Near each end of a moving steel girder, a sheet cover hides a drive motor. We need the wall between that motor room and the pleated cover along the girder.

- Datum: y = 0 at the saddle's middle, z = 0 at the girder's underside, where the girder's foot lies.
- The girder passes through: y from -100 to 50, 300 mm high, outer corners of radius 16.
- Inside of the sheet cover: y = ±164.5, top at z = 352.5; behind, it slopes from y = 164 at z = 93 to y = 50 at the top.
- The pleated cover ends against this wall, up to z = 352.
- The sheet cover is held 130 mm outboard at (y, z) = (-145, 28), (-145, 283) and (140, 28). The last support must come off, so that the saddle can roll out.
- A 10 mm motor lead crosses at y = 84, z = 178. Its fitted plug is 27 mm across.
- Load: about 100 N of cover and cables. Spray outside.
- Needed: 60 a year, two per machine.

One flat plate can straddle the girder, so I laser-cut it from 6 mm S235 and weld it on. Its opening is 151 mm wide and 301 mm high, with corners of radius 16 like the girder's. On a girder of exact size that leaves 0.5 mm on each side and 1 mm on top, which a fillet weld closes easily. But a cold-formed 300 x 150 section may be 1.2 mm wider and 1.8 mm higher (EN 10219-2), and an opening of this size is then 0.2 mm too narrow and 0.8 mm too low. So I have the girder measured at its widest and highest before the plates are cut, and put those sizes into the program, which makes the opening 1 mm wider and 1 mm higher.

The outline follows the inside of the cover: 328 mm wide, flat on top at z = 352, and sloping at the rear. It therefore backs the pleated cover's end right up to its top edge.

The lead gets a 24 mm hole for a grommet. The plug won't go through that, so an 11 mm slot runs from the hole to the rear edge, and the lead is laid in sideways with its plug on. That leaves 30 mm of slot between the hole and the edge open to the spray, so butyl tape 30 mm wide goes over it once the lead is in, on the side away from the motor. It has 9.5 mm of plate to stick to above and below the slot.

The two front supports are welded studs. At the rear there is an M6 thread instead, for a spacer that unscrews. The plate's 6 mm gives that thread its length.

CAD program (FreeCAD, mm):

```python
"""Bulkhead. Heights count from the floor: the brief's z = 0 is GIRDER_Z, at 1217. x = 0 is the middle of the plate's thickness."""

import math

import FreeCAD as App
import Part
from FreeCAD import Vector

RIGHT = Vector(1, 0, 0)
SHEET = 2
PLATE = 6
SIDE_TOP = 1115
GUIDE_H = 40
PAD_T = 12
FLANGE_WALL = 10
SERVO_W = 80
REDUCER_L = 113
PLUG_Z = 105
DRIVE_H = GUIDE_H + FLANGE_WALL
SOCKET_L = 22
PLUG_ELBOW = 22
PLUG_MOUTH = SERVO_W / 2 + SOCKET_L
Y_PAD_TOP = SIDE_TOP + PAD_T
SADDLE_Y = 160
SADDLE_Z = Y_PAD_TOP + GUIDE_H
SADDLE_T = 35
SADDLE_TOP = SADDLE_Z + SADDLE_T
APRON_Y = SADDLE_Y + PLATE
Y_PLUG_Z, MOTOR_LEAD_Y = Y_PAD_TOP + DRIVE_H + REDUCER_L + PLUG_Z, PLUG_MOUTH + PLUG_ELBOW
GIRDER_Y = (-100, 50)
GIRDER_H = 300
GIRDER_PLAY = 1  # opening over girder, in width and height; before cutting, GIRDER_Y and GIRDER_H take the girder's measured size
GIRDER_WALL = 8
GIRDER_FOOT_T = 15
GIRDER_Z = SADDLE_TOP + GIRDER_FOOT_T
GIRDER_TOP = GIRDER_Z + GIRDER_H
COVER_TOP = 1571
COVER_RIDGE_Y = 52
COVER_KNEE_Z = 1310
GROMMET_HOLE = 24


def at_x(x, y, z):
    return Vector(x, y, z)


def span(size, middle=0):
    return middle - size / 2, middle + size / 2


def plate(corners):
    """A plate, centred on x = 0, through corners (y, z) or (y, z, radius)."""
    points = [at_x(-PLATE / 2, c[0], c[1]) for c in corners]
    solid = Part.Face(Part.makePolygon(points + points[:1])).extrude(RIGHT * PLATE)
    for corner in corners:
        if len(corner) == 3:
            middle = at_x(0, corner[0], corner[1])
            edges = [e for e in solid.Edges if e.CenterOfMass.distanceToPoint(middle) < 0.001]
            solid = solid.makeFillet(corner[2], edges)
    return solid


def rod(d, start, way, length):
    return Part.makeCylinder(d / 2, length, start, way)


def keyhole(d, width, y, z, y_end):
    """A round hole with a slot from it to y_end, through the plate."""
    x = -PLATE / 2
    low, high = span(width, z)
    y_slot = y + math.sqrt((d / 2) ** 2 - (width / 2) ** 2)
    arc = Part.Arc(at_x(x, y_slot, high), at_x(x, y - d / 2, z), at_x(x, y_slot, low)).toShape()
    slot = Part.makePolygon([at_x(x, y_slot, low), at_x(x, y_end, low), at_x(x, y_end, high), at_x(x, y_slot, high)])
    return Part.Face(Part.Wire([arc] + slot.Edges)).extrude(RIGHT * PLATE)


COVER_HOLES = [(-145, 1245), (-145, 1500), (140, 1245)]  # the rear one's spacer unscrews, so that the saddle can roll out from under the girder

y, top, (front, rear) = APRON_Y - SHEET, COVER_TOP - SHEET, (GIRDER_Y[0] - GIRDER_PLAY / 2, GIRDER_Y[1] + GIRDER_PLAY / 2)
saddle = [(front, GIRDER_Z), (front, GIRDER_TOP + GIRDER_PLAY, 2 * GIRDER_WALL), (rear, GIRDER_TOP + GIRDER_PLAY, 2 * GIRDER_WALL), (rear, GIRDER_Z)]
bulkhead = plate([(-y, GIRDER_Z), *saddle, (y, GIRDER_Z), (y, COVER_KNEE_Z - 1), (COVER_RIDGE_Y - SHEET, top), (-y, top, 3)])
bulkhead = bulkhead.cut(keyhole(GROMMET_HOLE, 11, MOTOR_LEAD_Y, Y_PLUG_Z, y))  # the lead is laid in from the side, with its plug on; butyl tape then covers the slot
bulkhead = bulkhead.cut(rod(6, at_x(-PLATE / 2, *COVER_HOLES[-1]), RIGHT, PLATE))

result = bulkhead
Part.show(result)
```
